A spring helps to carry a popcorn kettle as it tips through 105 degrees, and this part ties the spring's lower hook to the kettle. Take the kettle's axis as origin, level with the hinge, x toward the side away from the hinge, y to the rear and z up. The kettle's stainless shell is a cylinder of 124 mm radius, and the hinge axis runs along y at x −155. The hook, of 3 mm wire in a spring 22 mm across, must hang at (−120, 85, 0). With the kettle up, it pulls with 150 N toward (−190, 85, 181); the pull peaks at about 220 N during the swing. A cable gland below and the shell's edge above leave z −14 to +25. The surroundings are hot and greasy, and we build 1,200 kettles a year.

The hook's place is 35 mm from the hinge and off to one side of the shell, so I need a short arm that leaves the cylinder and ends in the spring's plane. A strip of 3 mm 304 stainless with a single bend does it. One part lies tangent to the shell and is welded there; the other runs along y = 85, so the spring pulls in the plate's own plane.

The strip is 28 mm high, from z −8 to +20. With the kettle up, 140 N of the pull acts upward, 26 mm from the bend: 140 × 26 / 392 mm³ = 9 MPa.

The eye is 6 mm for the 3 mm wire, with 5 mm of metal at the end and below. Above it the plate slopes down toward the tip, to give the hook room.

It is laser cut, folded and tumbled, as a sharp edge in the eye would cut into the hook.

The model, in OpenSCAD:

```openscad
/*
Spring lug. About the kettle's axis, level with the hinge. Its foot is welded on the shell, and its eye is the spring's crank.
*/

$fn = 96;

T_PLATE = 3;
KETTLE_X = 28;
SHELL_R = 124;
TIP_X = -127;
BALANCE_Y = 85;
BALANCE_CRANK = 35;
EYE_D = 6;
EYE_R = 8;
LUG_H = 28;
LUG_ANGLE = 130;
LUG_FOOT = 14;

t = T_PLATE;
a = LUG_ANGLE;
eye = TIP_X + BALANCE_CRANK - KETTLE_X;
top = LUG_H - EYE_R;
knee = (SHELL_R + t / 2 - BALANCE_Y * sin(a)) / cos(a);

// The centre of the bend at the knee, t from the sheet's inner face
bend = [knee - 1.5 * t * tan((a - 90) / 2), BALANCE_Y + 1.5 * t];
bend_steps = 16;

// The outline's rounded corners at the eye
corner_r = EYE_R - 1;
slope = atan2(top - (EYE_R - 3), knee - 2 * t - (eye - EYE_R));

// The point at the foot's end that lies r out from the kettle's axis, square to the shell
function on_foot(r) = [r * cos(a) + LUG_FOOT * sin(a), r * sin(a) - LUG_FOOT * cos(a)];

function bend_arc(r, from, to) = [
    for (i = [0 : bend_steps])
        let (angle = from + (to - from) * i / bend_steps)
        bend + r * [cos(angle), sin(angle)]
];

// The bent strip
module strip() {
    translate([0, 0, -EYE_R])
        linear_extrude(LUG_H)
            polygon(concat(
                [[eye - EYE_R, BALANCE_Y - t / 2]],
                bend_arc(2 * t, -90, a - 180),
                [on_foot(SHELL_R), on_foot(SHELL_R + t)],
                bend_arc(t, a - 180, -90),
                [[eye - EYE_R, BALANCE_Y + t / 2]]
            ));
}

// Its outline, seen from the front
module outline() {
    hull() {
        translate([eye - EYE_R + corner_r, -EYE_R + corner_r])
            circle(r = corner_r);
        translate([eye - EYE_R + corner_r, EYE_R - 3 - corner_r * tan((90 - slope) / 2)])
            circle(r = corner_r);
        polygon([[0, -EYE_R], [0, top], [knee - 2 * t, top]]);
    }
}

module hole() {
    translate([eye, 0])
        circle(d = EYE_D);
}

intersection() {
    strip();
    translate([0, SHELL_R, 0])
        rotate([90, 0, 0])
            linear_extrude(SHELL_R)
                difference() {
                    outline();
                    hole();
                }
}
```
